- One of four uprights that guide a lifting frame over 1,725 mm of stroke.
- Datum: the pillar's foot, which stands on the frame's plate.
- Foot socket: bore 100.3 mm, with a 16 mm cross pin 35 mm up. A top frame joins the pillars by a collar of the same bore, with its pin 3,955 mm up.
- Between them the pillar slides in two greased bronze bushes, bore 100.35 mm and 1,100 mm apart, with wipers whose lips are 99.2 mm across. It is lowered through them into its socket. Speed is 0.12 m/s.
- Load: a separate cylinder lifts the frame. Turning the load and stopping it hard pushes each pillar sideways with up to 2 kN, 1.3 m below the lower bush.
- Clay dust and damp; two shifts a day.
- 80 a year. The maker cannot grind or plate long bars.

Bushes and wipers in clay dust want a hard, smooth, rustproof surface, and the maker cannot produce one on a long bar. I therefore buy ground and chromed hollow shafting, 100 mm outside with a 12.5 mm wall, and only saw, drill and bevel it.

Stiffness matters more than strength here. A tube has 68% of a solid bar's stiffness at 44% of its mass, and all of that mass is lifted in every cycle. The side load gives 2,000 N x 1.3 m = 2.6 kN m on 67,100 mm³, or 39 MPa.

The length is 4,090 mm, so the top end stands well clear of the upper pin. The two 16 mm cross holes lie inside socket and collar. In service no bush runs over them, and the bending at the lower bush meets a whole section. Pins also spare the chromed tube any welding.

The foot has a bevel 5 mm long and 1.5 mm deep all round, so it enters the wipers at 97 mm. Sawn square, its sharp edge would cut their lips, which are 0.8 mm tighter than the tube, when the pillar is lowered through them. The lower cross hole goes the same way, so both its mouths are countersunk to 20 mm and their rims polished round by hand.

CAD program (FreeCAD, mm):

```python
"""Pillar."""

import FreeCAD as App
import Part
from FreeCAD import Vector

PILLAR_D, PILLAR_WALL, PILLAR_TOP = 100, 12.5, 5740  # outside diameter and wall; height of the top end above the floor
LIFT_Z, LIFT_PLATE_T = 1630, 20
LIFT_TOP = LIFT_Z + LIFT_PLATE_T
SOCKET_PIN = 16
SOCKET_PIN_AT = 35
CROWN_Z = 5620
CROWN_COLLAR_Z = CROWN_Z - 50
PILLAR_L = PILLAR_TOP - LIFT_TOP
PILLAR_HOLES = (SOCKET_PIN_AT, CROWN_COLLAR_Z + SOCKET_PIN_AT - LIFT_TOP)
FOOT_BEVEL = (1.5, 5)  # depth, length; leads the foot into the wipers' lips
SINK_D = 20  # countersink of the lower cross hole, which passes the wipers too; its rims are polished round
X = Vector(1, 0, 0)


def pipe(d, wall, length):
    outside = Part.makeCylinder(d / 2, length)
    bore = Part.makeCylinder(d / 2 - wall, length + 2, Vector(0, 0, -1))
    return outside.cut(bore)


def make_pillar():
    edge, (depth, length) = PILLAR_D / 2, FOOT_BEVEL
    pillar = pipe(PILLAR_D, PILLAR_WALL, PILLAR_L)
    for z in PILLAR_HOLES:
        pillar = pillar.cut(Part.makeCylinder(SOCKET_PIN / 2, PILLAR_D + 20, Vector(-edge - 10, 0, z), X))
    for side in (-1, 1):
        # 90 degrees, SINK_D across at the tube's surface
        sink = Part.makeCone(SINK_D / 2 - 3, SINK_D / 2 + 3, 6, Vector(side * (edge - 3), 0, SOCKET_PIN_AT), X * side)
        pillar = pillar.cut(sink)
    profile = Part.makePolygon([
        Vector(edge - depth, 0, 0),
        Vector(edge + depth, 0, 0),
        Vector(edge + depth, 0, 2 * length),
        Vector(edge - depth, 0, 0),
    ])
    bevel = Part.Face(profile).revolve(Vector(0, 0, 0), Vector(0, 0, 1), 360)
    return pillar.cut(bevel)  # the foot's bevel


result = make_pillar()
Part.show(result)
```
